At the front corners of a camera drone's body, a post holds two 3 mm plates 31 mm apart, face to face. An M3 screw comes through each plate on the post's axis and reaches 5 mm into it; the lower one is undone whenever the electronics are serviced, while the post must stay on the upper plate. The plates end in round lobes of at least 4 mm radius about that axis, and the post should not stand out beyond them. It carries up to 20 N from the camera deck, and 600 are needed a year.

A load of 20 N is nothing to a metal post, so handling decides the shape. The lower screw has to come out while the upper one stays tight, and a hexagon lets a spanner hold the post against the turning screw. A round post would depend on thread lock alone.

The post is 6 mm across flats, a usual size both of hexagon bar and of spanner. 6.5 mm would be neither, and 7 mm bar would measure 8.1 mm across its corners and stand out beyond the 8 mm lobes.

It is sawn from 6 mm aluminium hexagon bar, faced to 31 mm and anodised. Across its corners it measures 6.9 mm, inside the lobes, and at the flats 1.5 mm of wall is left around the thread. Each end has a blind M3 thread 6 mm deep in a hole 7.5 mm deep, so a screw that reaches in 5 mm never bottoms. The 16 mm between the holes stays solid, and the outside needs no machining.

The model, in build123d:

```python
"""Front standoff."""

import math
from build123d import *

PLATE = 3
ARM_T = 8
POST_L = 20
Z_BOTTOM = 66
Z_ARM = Z_BOTTOM + PLATE
Z_MIDDLE = Z_ARM + ARM_T
Z_BAY = Z_MIDDLE + PLATE
Z_TOP = Z_BAY + POST_L
M3 = 3
M3_CORE = 2.5
TAP_DEPTH, CORE_DEPTH = 6, 7.5  # of a blind M3 hole
FRONT_POST_AF = 6  # a usual size of hexagon bar and of spanner
ON_Z0 = (Align.CENTER, Align.CENTER, Align.MIN)
FLIP = Rot(180, 0, 0)


def hexagon(across_flats):
    return Face(Wire.make_polygon([Vector(across_flats / math.sqrt(3), 0).rotate(Axis.Z, 60 * k) for k in range(6)]))


def blind_m3():
    """The room of a blind tapped hole, from z = 0 upward."""
    with BuildPart() as room:
        Cylinder(M3 / 2, TAP_DEPTH, align=ON_Z0)
        Cylinder(M3_CORE / 2, CORE_DEPTH, align=ON_Z0)
    return room.part


section = hexagon(FRONT_POST_AF)
length = Z_TOP - Z_ARM

room = blind_m3()
with BuildPart() as post:
    extrude(section, length)
    with Locations(Location(), Pos(0, 0, length) * FLIP):
        add(room, mode=Mode.SUBTRACT)

result = post.part
```
